Each of a goods lift's two feet is an upright 6 mm plate that must be fixed to a concrete floor at front and rear, level to within 5 mm of unevenness. Design the fixing; 200 are needed a year. The foot's lower edge is 55 mm above the floor, and two M10 bolts pass through it one above the other, at 76 and 108 mm. The space below the foot's lower edge is free, up to 80 mm inward of it. Higher up, two things reach over the floor beside the foot: at the rear the base's cross tie, 62 mm above the floor, which starts 16 mm inward of the foot and ends 26 mm short of the bolts on the mast's side; in front the foot's own sloping top edge, folded 42 mm inward. Two M12 floor anchors hold each fixing, which carries about 2 kN downwards, and some uplift if the hoist overruns into its upper stops. The hall is dry.

Levelling and anchoring ask for an angle: an upright leg against the foot and a sole on the floor. I cut it from 6 mm S235 by laser, fold it once and powder coat it.

The upright leg is 60 mm wide and 130 mm high. Both bolts share one slot, 11 mm wide and 66 mm long, which lets the foot rise 6.5 mm or sink 16.5 mm. That covers the uneven floor. An upright slot carries no load by itself, so the bolts' grip alone holds the foot's height. Tightened to 40 N m, two M10 bolts of class 8.8 clamp with about 20 kN each, and at a friction of 0.1 they hold 4 kN against the 2 kN. Bare heads would bear on only some 24 mm² each beside the slot, at over 800 MPa, and sink into the S235. Each head therefore gets a washer, 20 mm across and 2 mm thick, which bears on about 106 mm² at 190 MPa. Washer, both sheets and a 12 mm lock nut take up 26 mm, so the bolts are 30 mm long. The leg lies on the outside of the foot and the 62 mm sole runs inward beneath it, so the fixing adds only its sheet thickness and the bolt heads with their washers outside.

Past the bend the sole widens to 130 mm, to spread the anchors. They sit in 14 mm notches open at the sole's ends, which take up a drilled hole that is slightly off along the foot; the pad itself is held there by its bolts. Each pad's anchor nearer the mast lies under the cross tie or the folded edge, out of a drill's reach once the foot stands. So the pads are set out and drilled through first, and the feet are then lowered between them.

The model, in build123d:

```python
"""Floor pad. An angle, slotted for levelling, on a sole that is notched for two anchors."""

from build123d import *

CLEAR = {2.5: 2.9, 3: 3.4, 4: 4.5, 5: 5.5, 6: 6.6, 8: 9, 10: 11, 12: 13.5}  # clearance holes, ISO 273 medium
BEND_R = {1.5: 2, 2: 2, 2.5: 2.5, 3: 3, 4: 4, 6: 8}  # inside radius by sheet thickness
FOOT_T = 6
PAD_W = 60
PAD_H = 130
PAD_REACH = 62
PAD_SOLE = 130
PAD_BOLT_Z, ANCHOR_D = (76, 108), 14  # for M12 floor anchors
Z = Vector(0, 0, 1)


def outline(points):
    """A polygon, counter-clockwise whichever way the points run."""
    area = sum(a[0] * b[1] - a[1] * b[0] for a, b in zip(points, [*points[1:], points[0]]))
    with BuildSketch() as sketch:
        Polygon(*(points if area > 0 else points[::-1]), align=None)
    return sketch.sketch


def folded(points, t):
    """Section of a sheet with square bends: points run along one face, with the metal on their left."""
    face = [Vector(p) for p in points]
    lefts = [Z.cross(b - a).normalized() for a, b in zip(face, face[1:])]
    shifts = [lefts[0], *(a + b for a, b in zip(lefts, lefts[1:])), lefts[-1]]
    back = [p + shift * t for p, shift in zip(face, shifts)]
    with BuildSketch() as sketch:
        add(outline([(p.X, p.Y) for p in face + back[::-1]]))
        for k in range(1, len(face) - 1):
            outer, inner = (face[k], back[k]) if lefts[k - 1].cross(lefts[k]).Z > 0 else (back[k], face[k])
            fillet(sketch.vertices().sort_by_distance(inner)[0], BEND_R[t])
            fillet(sketch.vertices().sort_by_distance(outer)[0], BEND_R[t] + t)
    return sketch.sketch


def about(size, middle=0):
    return middle - size / 2, middle + size / 2


neck, anchor = BEND_R[FOOT_T] + 2 * FOOT_T, PAD_REACH - 21
with BuildPart() as part:
    extrude(Plane.XZ * folded([(0, PAD_H), (0, 0), (PAD_REACH, 0)], FOOT_T), PAD_W / 2, both=True)
    with BuildSketch():
        with Locations(((neck + PAD_REACH) / 2, 0)):
            RectangleRounded(PAD_REACH - neck, PAD_SOLE, 4)
        with Locations(*[(anchor, y) for y in about(PAD_SOLE)]):
            SlotOverall(50, ANCHOR_D, rotation=90, mode=Mode.SUBTRACT)
    extrude(amount=FOOT_T)
    with BuildSketch(Plane.YZ):
        with Locations((0, sum(PAD_BOLT_Z) / 2 - 5)):
            SlotOverall(66, CLEAR[10], rotation=90)  # for M10 x 30 bolts, each with a washer under its head
    extrude(amount=FOOT_T, mode=Mode.SUBTRACT)

result = part.part
```
